In the toy's gearbox the last wheel runs loose on its shaft, and this part passes its torque on until something jams. The shaft is a steel hexagon, 2.5 mm across flats. Measured along it from the gearbox's middle, the wheel's face is at 8.3 mm and the next part's end face, which takes the thrust, is at 10.6 mm.

The nylon wheel has six dogs on that face. They are ridges 0.6 mm high with flanks at about 49 degrees, and run from 2.6 to 4.7 mm from the axis. A spring presses the wheel this way with 6 N, and the wheel backs off when it slips. The dance needs 33 mN m; slip should come near 57. There is room for 16 mm across. It is greased, and must survive being forced by children for the toy's life. Make 100,000 a year.

Slip happens on the flanks of the dogs, so the two faces should be unlike plastics: acetal against the nylon wheel. The ring is 10 mm across, just past the dogs' outer ends, and 2.3 mm thick to fill the gap up to the thrust face.

Six notches match the dogs with 0.03 mm to spare, so that all six share the load. At 57 mN m and a mean radius of 3.65 mm that is 16 N, or 2.6 N a dog. The notches run out through the rim, which leaves no thin edge there.

The hexagon hole is 2.55 mm across flats. It slides on the shaft and needs no press, because the spring holds everything together. A lead-in on the notched face helps it on. Being moulded, the notches cost no extra step.

The model, in CadQuery:

```python
"""Clutch ring. Slides on the shaft's hexagon, and lies against the next part's end face."""

import math
import cadquery as cq

LEAD_IN = 0.3
CLOSE = 0.1
HUB_END_X = 10.6
LAST_X = (3.5, 5.8, 8.3)
CLUTCH_DOGS = 6
CLUTCH_D = 10
DOG_HIGH = 0.6
ARM_SHAFT = (2.5, 36)


def clutch_dogs(more=0):
    face = LAST_X[2]
    start, end = 2.6 - more, CLUTCH_D / 2 - 0.3 + 20 * more
    dog = (
        cq.Workplane("YZ", origin=(start, 0, 0))
        .polyline([(-0.6 - more, face - 0.1), (0.6 + more, face - 0.1), (0, face + DOG_HIGH + more)])
        .close()
        .extrude(end - start)
    )
    dogs = dog
    for k in range(1, CLUTCH_DOGS):
        dogs = dogs.union(dog.rotate((0, 0, 0), (0, 0, 1), 360 * k / CLUTCH_DOGS))
    return dogs


def hexagon_bore(flats, start, end):
    """For a crankshaft, with a lead-in."""
    corners = 2 / math.sqrt(3)
    bore = cq.Workplane("XY", origin=(0, 0, start)).polygon(6, flats * corners).extrude(end - start)
    lead_in = (
        cq.Workplane("XY", origin=(0, 0, start))
        .polygon(6, (flats + 2 * LEAD_IN) * corners)
        .workplane(offset=2 * LEAD_IN)
        .polygon(6, (flats - 2 * LEAD_IN) * corners)
        .loft(ruled=True)
    )
    return bore, lead_in


ring = (
    cq.Workplane("XY", origin=(0, 0, LAST_X[2]))
    .circle(CLUTCH_D / 2)
    .extrude(HUB_END_X - LAST_X[2])
    .cut(clutch_dogs(0.03))
)
for tool in hexagon_bore(ARM_SHAFT[0] + CLOSE / 2, LAST_X[2], HUB_END_X):
    ring = ring.cut(tool)

result = ring
```
